If a welding robot's control fails, something solid has to halt its turning base before the cables inside are wrung.

Origin: floor, on the turning axis; x forward, y left, z up, mm.
- Seat: milled floor at z 78 in a slot 22 wide, centred on x −211, from y −103 to its open left end; M10 threads at y ±80
- Dog on the turning part: 32 wide, radius 196 to 217, underside at z 144; it starts at the front and arrives from either side
- The turning part's skirt passes at z 158
- Normal travel of ±170° must stay free
- Load: the drive's peak of 2,430 N m, without lasting bend; in a full-speed overrun it may bend but not break off
- Replaceable with the robot standing
- 600 a year

The dog meets the stop at about 209 mm radius, so 2,430 N m becomes 11.6 kN, pushing sideways at about z 150. I make an upright post on a long foot, in one profile cut by laser from 20 mm plate. It slides into the 22 mm slot from the left.

The post is 24 wide. With the dog's half width it takes (12 + 16) / 209 = 7.7° from the half turn, so contact comes at 172°. Its top at z 155 overlaps the dog by 11 and clears the skirt by 3.

The foot is 24 high, so the bending lever is 48 mm: 11,600 × 48 / (20 × 24² / 6) = 290 MPa, below the yield of S355. Beyond that this ductile steel bends rather than snaps. A 6 mm radius eases the post's root.

Two M10 screws stand at y ±80, which is 226 mm from the axis and outside the skirt, where a key reaches them.

The part in CadQuery (millimetres):

```python
"""J1 stop."""

import cadquery as cq

STOP_X, STOP_Z, STOP_T, STOP_FOOT, STOP_FOOT_H = -211, 78, 20, 92, 24  # J1's stop is screwed into a slot that is open to the left
STOP_POST, STOP_TOP, STOP_SCREWS = 24, 155, [(STOP_X, -80), (STOP_X, 80)]
SCREW_CLEARANCE = 11  # M10

foot = (
    cq.Workplane("XY", origin=(STOP_X, 0, STOP_Z))
    .box(STOP_T, 2 * STOP_FOOT, STOP_FOOT_H, centered=(True, True, False))
    .edges("|X and >Z").fillet(2)
    .edges("|X and <Z").fillet(1)
)
post = (
    cq.Workplane("XY", origin=(STOP_X, 0, STOP_Z))
    .box(STOP_T, STOP_POST, STOP_TOP - STOP_Z, centered=(True, True, False))
    .edges("|X and >Z").fillet(2)
)

# the two inner corners between foot and post
foot_top = STOP_Z + STOP_FOOT_H
corners = cq.selectors.BoxSelector(
    (STOP_X - STOP_T, -STOP_POST / 2 - 1, foot_top - 1),
    (STOP_X + STOP_T, STOP_POST / 2 + 1, foot_top + 1),
)
stop = foot.union(post).edges("|X").edges(corners).fillet(6)

# screw holes
stop = (
    stop.copyWorkplane(cq.Workplane("XY", origin=(0, 0, foot_top)))
    .pushPoints(STOP_SCREWS)
    .hole(SCREW_CLEARANCE)
)

result = stop
```
